On the back of the wrist, four cable sheaths end and their tendons go on to the fingers of a powered glove. Design the piece that takes the sheaths' thrust; ten a year.

The wrist, over its leather, is an oval of 62 x 50 mm. A padded cuff, 45 mm wide, lies 5 mm over the leather and covers the piece. Measure back from the cuff's front edge, and angles from the middle of the back toward the little finger, by the way the surface faces: a spot at 25 degrees lies 36 degrees round from the oval's centre. On the palm side another piece occupies 85 to 246 degrees.

The sheaths, 2.5 mm across, come from behind at -17, -3, 11 and 25 degrees. The tendons leave forward in 2.5 mm tubes that lie on the leather, at -21, -7, 7 and 20 degrees. Each sheath pushes forward with up to 57 N, all four with 114 N. It is worn on skin that can't feel pressure, through thin leather only.

Four sockets that slant both sideways and up from the leather, in a curved body, would need a set-up each on a mill. Printed from PA12 powder they need no set-up, and ten a year need no mould. The print strays by about 0.2 mm, more than the 0.1 mm of play round a sheath, so each socket is cleared by hand with a 2.6 mm reamer, and each tendon's hole with a 1.2 mm drill.

The body is a curved shoe that fills the 5 mm under the cuff. It is 15 mm long, from 10 to 25 mm behind the cuff's edge, and runs from -56 to 50 degrees, so the thrust spreads over a wide piece of wrist. The edges at both ends are rounded by 2 mm. The long edges against the leather, front and rear, are rounded by 1 mm, since square ones could wound skin that doesn't feel them. The same round runs on round the ends and along the edges under the cuff. The sockets' mouths lie from 1.3 to 3.9 mm above the leather, and the rounds take the first and the last of the 5 mm, so there is room.

Each sheath sits in a socket 2.6 mm wide and 6 mm deep. Its floor is a 4 mm wall with a 1.2 mm hole for the tendon. The sheath's end bears on 3.8 mm², so 57 N give 15 MPa. In front of the wall, grooves open toward the leather take the tubes. Six 1.2 mm holes near the ends let the shoe be sewn down.

CAD program (build123d, mm):

```python
"""Back anchor. A shoe under the cuff that takes the thrust of the extensors' sheaths

Drawn in the wrist's frame: x runs forward from the cuff's front edge, so the shoe lies at negative x; y to the little finger, z out of the back.
The hand has a frame of its own, in which WRIST_ON_HAND places the wrist. The shell is the glove's leather, a liner is a tendon's tube, and a back strip is the leather laid over it.
"""

import math
from collections import namedtuple
from functools import cache
from build123d import *

WRIST_ON_HAND = Pos(-69, 13, -4.5) * Rot(0, 0, -15) * Rot(0, 10, 0)
LINER_D = 2.5
Size = namedtuple("Size", "r first tip crotch hood pip dip")
LARGE = Size(r=10.5, first=47, tip=28.5, crotch=22.5, hood=26, pip=40, dip=16)
SMALL = Size(r=10, first=39, tip=28, crotch=16.5, hood=19.5, pip=26, dip=12)
Finger = namedtuple("Finger", "size second knuckle spread roll mcp")
FINGERS = {
    "index": Finger(LARGE, 22, (8, -37, -7), 7, -5.5, 13),
    "middle": Finger(LARGE, 29, (13, -15, -1), 12, -6.5, 27),
    "ring": Finger(LARGE, 26, (10, 7.5, -2), 15, -8.5, 27.5),
    "little": Finger(SMALL, 20, (8, 29, -4.5), 30, -13, 27),
}
HAND_FRONT = (0, -50, 53, -21, 10, 3, 0.45)
HAND_ROWS = [(9, -50, 51.5, -19, 9.5, 3.1, 0.4), HAND_FRONT, (-13, -47, 53.5, -22, 11, 2.8, 0.45), (-27, -40, 53, -24, 12.5, 2.55, 0.35), (-42, -31, 50, -27, 15, 2.3, 0.15)]
WRIST_R, WRIST_CENTRES = 22, (9, 12)  # four-centre oval, 62 x 50
WRIST_ROWS = (0, -11, -23, -36, -49, -62)
STRIP_X = -1
LINER_UP = 1.5
GROOVE_PLAY = 0.2
BACK_WAYS = {"index": ([(-1.5, -35)], -23, 16), "middle": ([(-1.5, -17)], -9, 33), "ring": ([(-1.5, 6.5)], 5.5, 44), "little": ([(-1.5, 21.5)], 18, 66)}
PALM_WAYS = {"index": ([(-3, -27), (-7, -25), (-14, -16), (-25, 1), (-48, 13)], 172, 142), "middle": ([(-3, -7), (-8, -5), (-21, 7), (-46, 20)], 158, 116),
             "ring": ([(-4, 11), (-40, 25)], 144, 106), "little": ([(-8, 29), (-36, 34)], 122, 90)}
ANCHOR_T, ANCHOR_X, ANCHOR_SPANS, SOCKET_UP, SOCKET_SLANT, LINER_X = 5, (-25, -10), {1: (-56, 50), -1: (85, 246)}, 2.6, 0.5, -15
STITCH_D, SHOE_STITCH_X, SHOE_STITCHES, PALM_LEAD = 1.2, (-21, -14, -7), {1: (-46, -36, 44), -1: (94, 104, 186, 236)}, -2
BAND_T = 1.5
BAND_X = -60
BAND_OFF = 1
SHEATH_D = 2.5
SOCKET_PLAY = 0.1
SOCKET_DEPTH = 6
TENDON_WAY = 1.2
Strip = namedtuple("Strip", "run thick start heading")


def advance(pose, step, thick, share=1.0):
    """The pose (y, z, heading) after that share of one straight or bend."""
    y, z, heading = pose
    if not isinstance(step, tuple):
        return y + step * share * math.cos(math.radians(heading)), z + step * share * math.sin(math.radians(heading)), heading
    turn = step[0] * share
    chord = 2 * (step[1] + thick / 2) * math.sin(math.radians(abs(turn)) / 2)
    return y + chord * math.cos(math.radians(heading + turn / 2)), z + chord * math.sin(math.radians(heading + turn / 2)), heading + turn


def beside(pose, left):
    y, z, heading = pose
    return y - left * math.sin(math.radians(heading)), z + left * math.cos(math.radians(heading))


def strip_section(strip, x=0):
    """The section of a rolled strip, across x."""
    with BuildSketch(Plane.YZ.offset(x)) as section:
        with BuildLine():
            pose, faces = (*strip.start, strip.heading), (-strip.thick / 2, strip.thick / 2)
            Line(*[beside(pose, face) for face in faces])
            for step in strip.run:
                middle, end = advance(pose, step, strip.thick, 0.5), advance(pose, step, strip.thick)
                for face in faces:
                    if isinstance(step, tuple):
                        ThreePointArc(beside(pose, face), beside(middle, face), beside(end, face))
                    else:
                        Line(beside(pose, face), beside(end, face))
                pose = end
            Line(*[beside(pose, face) for face in faces])
        make_face()
    return section.sketch


def rolled(strip, x0, x1):
    with BuildPart() as band:
        extrude(strip_section(strip, x0), amount=x1 - x0, dir=(1, 0, 0))
    return band.part


def oval_arcs(r, centres, first, last):
    """Bends of a four-centre oval that is longest along y, between two directions of its outward normal (0 is +y, 90 is +z)."""
    half = math.degrees(math.atan2(centres[1], centres[0]))
    joints = sorted(k * 180 + side * half for k in range(-3, 6) for side in (-1, 1))
    marks = [first, *[a for a in joints if first + 0.01 < a < last - 0.01], last]
    return [(b - a, r + math.hypot(*centres) * (abs(((a + b) / 2 + 90) % 180 - 90) > half)) for a, b in zip(marks, marks[1:])]


def oval_point(r, centres, normal):
    cos, sin = math.cos(math.radians(normal)), math.sin(math.radians(normal))
    if abs(sin) * centres[0] <= abs(cos) * centres[1]:
        return math.copysign(centres[0], cos) + r * cos, r * sin
    big = r + math.hypot(*centres)
    return big * cos, big * sin - math.copysign(centres[1], sin)


def oval_strip(r, centres, thick, first, last):
    return Strip(oval_arcs(r, centres, first, last), thick, oval_point(r + thick / 2, centres, first), first + 90)


def closed_curve(points):
    """A section in two halves that meet in a faint seam."""
    half = len(points) // 2
    ways = [(points[k + 1] - points[k - 1]) / 2 for k in (0, half)]
    lean = (points[half] - points[0]).normalized() * ways[0].length * 0.02
    steps = list(range(half + 1))
    return Wire([Edge.make_spline(points[:half + 1], [ways[0] + lean, ways[1] + lean], parameters=steps, scale=False),
                 Edge.make_spline([*points[half:], points[0]], [ways[1] - lean, ways[0] - lean], parameters=steps, scale=False)])


def at(place, *point):
    return (place * Pos(*point)).position


def along(place, *direction):
    return (at(place, *direction) - place.position).normalized()


def outline(row, wall, place=Location(), step=10):
    x, y0, y1, z0, z1, full, heel = row
    points = []
    for angle in range(0, 360, step):
        cos, sin = math.cos(math.radians(angle)), math.sin(math.radians(angle))
        reach = (abs(cos) ** full + abs(sin) ** full) ** (-1 / full)
        high = (z1 - z0) / 2 * (1 + heel * max(reach * cos, 0) * (sin < 0))
        points.append(at(place, x, (y0 + y1) / 2 + ((y1 - y0) / 2 - wall) * reach * cos, (z0 + z1) / 2 + (high - wall) * reach * sin))
    return closed_curve(points)


@cache
def hand_loft(wall):
    wide, high = oval_point(WRIST_R, WRIST_CENTRES, 0)[0], oval_point(WRIST_R, WRIST_CENTRES, 90)[1]
    wrist = [outline((x, -wide, wide, -high, high, 2.05, 0), wall, WRIST_ON_HAND) for x in WRIST_ROWS]
    return Solid.make_loft([outline(row, wall) for row in HAND_ROWS] + wrist)


def on_hand(start, way):
    """Where a line from inside the hand leaves its shell, and the normal there."""
    hits = hand_loft(0).find_intersection_points(Axis(start, way))
    return max(hits, key=lambda hit: (hit[0] - Vector(start)).dot(Vector(way)))


def round_wrist(x, angle, off):
    """In the wrist: a point so far off the shell, at an angle from the back of the wrist toward the little finger."""
    return Vector(x, *oval_point(WRIST_R + off, WRIST_CENTRES, 90 - angle))


def sheath_line(name, side, x):
    """In the wrist: a tendon's way under the cuff, slanting toward the little finger's side."""
    _, first, last = (BACK_WAYS if side > 0 else PALM_WAYS)[name]
    angle = lambda x, share: first + (last - first) * (x - ANCHOR_X[1]) / (BAND_X - ANCHOR_X[1]) * share
    if x <= BAND_X:
        return round_wrist(BAND_X, last, BAND_OFF + BAND_T + SHEATH_D / 2)
    if x < ANCHOR_X[0]:
        return round_wrist(x, angle(x, 1), ANCHOR_T / 2 + 0.5)
    front, rear = round_wrist(LINER_X, angle(LINER_X, SOCKET_SLANT), LINER_UP + GROOVE_PLAY), round_wrist(ANCHOR_X[0], angle(ANCHOR_X[0], SOCKET_SLANT), SOCKET_UP)
    return front + (rear - front) * ((x - front.X) / (rear.X - front.X))


@cache
def strip_span(name):
    """In the hand: the frame of a back strip, which runs straight from under the cuff to the knuckle, and its length."""
    [(x, y)], angle, _ = BACK_WAYS[name]
    rear, front = at(WRIST_ON_HAND, *round_wrist(STRIP_X, angle, 0)), on_hand((x, y, -5), (0, 0, 1))[0]
    chord, normal = (front - rear).normalized(), on_hand((rear + front) / 2 - Vector(0, 0, 10), (0, 0, 1))[1]
    return Plane(rear, x_dir=chord, z_dir=normal - chord * normal.dot(chord)).location, (front - rear).length


@cache
def strip_frames(name):
    """In a back strip: frames on the shell from end to end and one beyond each, rolled to lie flat on it."""
    place, length = strip_span(name)
    hits = [on_hand(at(place, length * k / 10, 0, -10), along(place, 0, 0, 1)) for k in range(-1, 12)]
    return [Pos(at(place.inverse(), *foot)) * Rot(-math.degrees(math.atan2(normal.dot(along(place, 0, 1, 0)), normal.dot(along(place, 0, 0, 1)))), 0, 0) for foot, normal in hits]


@cache
def hand_liner_path(name, side):
    """In the hand: a tendon's liner on the back (side 1) or the palm (-1), from its anchor to the knuckle."""
    floor, start = [at(WRIST_ON_HAND, *sheath_line(name, side, x)) for x in (ANCHOR_X[0], LINER_X)]
    if side > 0:
        points = [at(strip_span(name)[0] * frame, 0, 0, LINER_UP) for frame in strip_frames(name)[1::2]]
    else:
        places, angle, _ = PALM_WAYS[name]
        rough = Edge.make_spline([at(WRIST_ON_HAND, *round_wrist(STRIP_X, angle - PALM_LEAD, 0)), *[on_hand((x, y, -5), (0, 0, -1))[0] for x, y in places[::-1]]])
        skin = hand_loft(0).faces().sort_by(SortBy.AREA)[-2:].sort_by(Axis.Z)[0]
        points = [foot + skin.normal_at(foot) * LINER_UP for k in range(11) for foot in skin.closest_points(rough @ (k / 10))[:1]]
    return slack_curve([start, *points], [start - floor, points[-1] - points[-2]])


def groove(name, side):
    """In an anchor's inner face: the liner is laid in, and the shell closes it."""
    path, shell, sections = hand_liner_path(name, side), hand_loft(0).shell(), []
    for share in [k / 16 for k in range(17 if side < 0 else 3)]:
        point, way = path @ share, path % share
        out = point - shell.closest_points(point)[0]
        sections.append(Plane(point, x_dir=out - way * out.dot(way), z_dir=way))
    sections.append(sections[-1].offset(path.length / 16))
    with BuildSketch() as slot:
        with Locations((-LINER_D / 2, 0)):
            SlotCenterToCenter(LINER_D, LINER_D + GROOVE_PLAY)
    return Solid.make_loft([plane.location * slot.wire() for plane in sections])


def anchor_holes(side):
    """In the hand: each tendon's groove, its way through the wall behind this and its sheath's socket; and the stitch holes at the shoe's ends."""
    cutters = []
    for name in FINGERS:
        front, floor = [at(WRIST_ON_HAND, *sheath_line(name, side, x)) for x in (LINER_X, ANCHOR_X[0] + SOCKET_DEPTH)]
        socket = Plane(floor, z_dir=floor - front)
        cutters += [groove(name, side), Solid.make_cylinder(TENDON_WAY / 2, SOCKET_DEPTH + 2, socket.offset(-SOCKET_DEPTH - 1.5)),
                    Solid.make_cylinder((SHEATH_D + SOCKET_PLAY) / 2, 2 * SOCKET_DEPTH, socket)]
    for angle in SHOE_STITCHES[side]:
        for x in SHOE_STITCH_X[:2 if side > 0 else None]:
            inside, outside = [at(WRIST_ON_HAND, *round_wrist(x, angle, off)) for off in (-1, 0)]
            cutters.append(Solid.make_cylinder(STITCH_D / 2, ANCHOR_T + 2, Plane(inside, z_dir=outside - inside)))
    return cutters


def slack_curve(points, ways):
    """A hanging line through the points; ways: its directions at all of them, or at the two ends."""
    points, steps = [Vector(point) for point in points], [0]
    for a, b in zip(points, points[1:]):
        steps.append(steps[-1] + (b - a).length)
    return Edge.make_spline(points, [Vector(way).normalized() for way in ways], parameters=steps, scale=False)


first, last = ANCHOR_SPANS[1]
with BuildPart() as anchor:
    add(rolled(oval_strip(WRIST_R, WRIST_CENTRES, ANCHOR_T, 90 - last, 90 - first), *ANCHOR_X))
    fillet(anchor.edges().filter_by(Axis.X).sort_by(lambda edge: min((edge.center() - round_wrist(sum(ANCHOR_X) / 2, a, ANCHOR_T / 2)).length for a in (first, last)))[:4], 2)
    rims = anchor.edges().group_by(Axis.X)
    fillet(rims[0] + rims[-1], 1)  # all round the rear and front faces: the skin under them can't feel a square edge
    for cutter in anchor_holes(1):
        add(WRIST_ON_HAND.inverse() * cutter, mode=Mode.SUBTRACT)

result = anchor.part
```
